Lower half of a drone's slide-on battery case. Datum: the craft's deck top, its bulkhead, the centreline.

The battery slides forward along the deck, 1 mm thick, edges 14.5 mm out, with 2.1 mm free beneath, from 13.4 to 16.7 mm out. These edges alone must hold down the 42 g battery against 4.5 N. The case is 37 mm wide and ends 71 mm back. The upper half, 0.9 mm walls, meets yours 4 mm up for good.

Inside:
- Circuit board, 28 × 26.2 × 0.8 mm, underside 2 mm up, front edge 1.8 mm back; 1.6 mm holes 11 mm right at 6 mm back and 11 mm left at 24.5 mm.
- Front sockets on it: 9 mm wide at the centre, 7.4 mm wide 9.4 mm left.
- Charging lamp, seen from below, 2.4 mm left, 25.4 mm back.
- Cell tray, underside 6.1 mm up, with 2.3 mm holes on the centreline 34 and 55 mm back.

100,000 a year.

Four hooks under the floor hold the battery, two on each side. Each is 9 mm long and reaches 1 mm under the deck's edge, with 0.1 mm of play below it, and carries little over 1 N. Their front ends are ramped by 0.9 mm over 3 mm and pointed, so they find the edge and draw the case down.

The hooks' toes would normally need slides in the mould. Windows in the floor above them let the core reach down and form them, so this ABS tray opens straight. Floor and walls are 0.9 mm.

Four posts carry the board, and pegs on two of them fit its holes. Two taller posts with 2.2 mm pegs carry the cell's tray, helped by six lips that also line up the upper half. The front wall is notched for both sockets, and a 2 mm hole shows the lamp.

Outside the notches, a ridge 0.3 mm high on the rim melts in ultrasonic welding and closes the case.

The part in build123d (millimetres):

```python
"""Battery base.
x is the craft's left, y its tail, z up; the deck's top lies at z = 27, the bulkhead at y = -9 and the centreline at x = 0."""

from functools import cache
from math import copysign, radians, tan
from build123d import *

SIDES = (1, -1)
WALL = 1.0
THIN = 0.9
SKIN_DRAFT, DRAFT = 1.5, 0.6
SHUT_OFF = 3  # lean of an opening's edge where the mould's halves close on each other
SEAM = 0.1
CLEAR = 1.6
BOSS = 3.2
HALF_WIDTH = 18.5
BULKHEAD_Y = -9
TAIL_Y = 62
TRAY_Z = 27
BOARD_THICK = 0.8
DECK_HALF = 14.5
POWER_SIZE = (9, 6)
CONTACT_Z = (31, 34)
PACK_SEAM_Z = 31
PACK_FRONT_Y = BULKHEAD_Y + SEAM
LIP_Y = (3, 30, 58)
WELD_BEAD = (0.4, 0.3)
RUNNER_Y, RUNNER_LENGTH, RUNNER_X, RUNNER_Z = (14, 47), 9, (13.5, DECK_HALF + 0.15, 15.8), (24.4, TRAY_Z - WALL - 0.1)
RUNNER_NOSE = 3
RUNNER_RAMP = 0.9
CELL_Z = 34
CELL_POSTS_Y, TRAY_PEG = (25, 46), 2.2  # they take the cell's load in a crash
PACK_BOARD_Z = 29
PACK_SCREWS = [(-11, -3), (11, 15.5)]
USB_X = 9.4
CHARGE_LAMP = (2.4, 16.4)  # it looks down through the base


def lean(height, draft=DRAFT):
    return abs(height) * tan(radians(draft))


def peg(x, y, z0, z1, d, draft=DRAFT):
    """A round boss or core pin, d across at z0, that narrows toward z1."""
    plane, high = Plane((x, y, z0), x_dir=(1, 0, 0), z_dir=(0, 0, copysign(1, z1 - z0))), abs(z1 - z0)
    return Solid.make_cone(d / 2, d / 2 - lean(high, draft), high, plane) if draft else Solid.make_cylinder(d / 2, high, plane)


def prism(outline, z0, z1, draft=DRAFT):
    """An outline that stands at z0 and narrows toward z1."""
    face, way = outline.faces()[0], Vector(0, 0, abs(z1 - z0))
    face = face if face.normal_at().Z > 0 else face.mirror(Plane.XY)
    solid = Solid.extrude_taper(face, way, draft) if draft else Solid.extrude(face, way)
    return Pos(0, 0, z0) * (solid if solid.center().Z * (z1 - z0) > 0 else solid.mirror(Plane.XY))


def flat(points):
    return Face(Wire.make_polygon(points))


def rib(x0, x1, y0, y1, z0, z1, draft=DRAFT):
    """A rib, pad or pocket whose sizes hold at z0."""
    return prism(flat([(x0, y0), (x1, y0), (x1, y1), (x0, y1)]), z0, z1, draft)


def box(x0, x1, y0, y1, z0, z1):
    return rib(x0, x1, y0, y1, z0, z1, 0)


def across(points, x0, x1):
    """A (y, z) profile drawn from x0 to x1."""
    return Solid.extrude(flat([(x0, y, z) for y, z in points]), (x1 - x0, 0, 0))


def along(points, y0, y1):
    """An (x, z) profile drawn from y0 to y1."""
    return Solid.extrude(flat([(x, y0, z) for x, z in points]), (0, y1 - y0, 0))


def both(shapes):
    """The features of the left side with their mirror images."""
    return [*shapes, *(s.mirror(Plane.YZ) for s in shapes)]


def pack_plan(inset, half=HALF_WIDTH + 5):
    return flat([(-half, PACK_FRONT_Y + inset), (half, PACK_FRONT_Y + inset), (half, TAIL_Y - inset), (-half, TAIL_Y - inset)])


def pack_ports():
    """Openings in the battery's front wall for the power socket and the USB socket."""
    top, half = PACK_BOARD_Z + BOARD_THICK, POWER_SIZE[0] / 2 + 0.15
    return [(-half, half, top - 0.1, CONTACT_Z[1] + 1.2), (USB_X - 3.9, USB_X + 3.9, top - 0.1, top + 3)]


def port_cuts(upper):
    return [box(x0, x1, PACK_FRONT_Y - 1, PACK_FRONT_Y + WALL + 0.3, z0, PACK_SEAM_Z + 1) if not upper else
            rib(x0 + 0.1, x1 - 0.1, PACK_FRONT_Y - 1, PACK_FRONT_Y + WALL + 0.3, z1, PACK_SEAM_Z - 1, -SHUT_OFF) for x0, x1, z0, z1 in pack_ports()]


def base_body(inset):
    return prism(pack_plan(inset, HALF_WIDTH - 0.04 - inset), PACK_SEAM_Z, TRAY_Z + SEAM + inset, SKIN_DRAFT)


def runner_windows(z0, z1):
    return both([box(RUNNER_X[0] - 0.1, RUNNER_X[1], y - 0.1, y + RUNNER_LENGTH + 0.1, z0, z1) for y in RUNNER_Y])


def runner():
    """A hook under the deck's edge; its nose is ramped and pointed, so that it draws the battery down and into line."""
    (toe, heel, back), (sole, instep), under = RUNNER_X, RUNNER_Z, TRAY_Z + SEAM
    with BuildPart() as part:
        add(along([(heel, under), (heel, instep), (toe + 0.3, instep), (toe, instep - 0.3), (toe, sole), (back - 0.1, sole), (back, under)], 0, RUNNER_LENGTH))
        add(across([(0, instep), (RUNNER_NOSE, instep), (0, instep - RUNNER_RAMP)], toe, heel), mode=Mode.SUBTRACT)
        add([prism(flat([(x, 0), (x, RUNNER_NOSE), (x + step, 0)]), sole, under, 0) for x, step in ((toe, 0.7), (back, -0.5))], mode=Mode.SUBTRACT)
    return part.solid()


@cache
def make_battery_base():
    under, floor, tray, inner = TRAY_Z + SEAM, TRAY_Z + SEAM + THIN, CELL_Z - THIN, HALF_WIDTH - THIN - 0.15
    wide, high = WELD_BEAD
    bead = [prism(pack_plan(inset, HALF_WIDTH - 0.04 - inset), PACK_SEAM_Z, PACK_SEAM_Z + high, s * 30) for s in SIDES for inset in [(THIN - s * wide) / 2]]
    with BuildPart() as part:
        add([base_body(0), bead[0] - bead[1]])  # the energy director, which melts into the top's rim
        add([base_body(THIN), *port_cuts(False), *runner_windows(under, floor), peg(*CHARGE_LAMP, under, floor, 2, 0)], mode=Mode.SUBTRACT)
        add(both([Pos(0, y) * runner() for y in RUNNER_Y]))
        for y in LIP_Y:  # lips that line up the top and carry the cell's tray
            add(both([rib(inner - 1.3, inner + 0.4, y - 1.5, y + 1.5, floor - 0.2, PACK_SEAM_Z),
                      rib(inner - 1.25, inner, y - 1.4, y + 1.4, PACK_SEAM_Z, tray, 4)]))
        add([peg(0, y, z0, z1, d) for y in CELL_POSTS_Y for z0, z1, d in ((floor, tray, BOSS + 0.4), (tray, CELL_Z - 0.1, TRAY_PEG))])
        add([peg(x, y, floor, PACK_BOARD_Z, BOSS + 0.4) for x, y in (*PACK_SCREWS, *((-x, y) for x, y in PACK_SCREWS))])
        add([peg(x, y, PACK_BOARD_Z, PACK_BOARD_Z + BOARD_THICK + 0.3, CLEAR - 0.1, 0) for x, y in PACK_SCREWS])
    return part.part


result = make_battery_base()
```
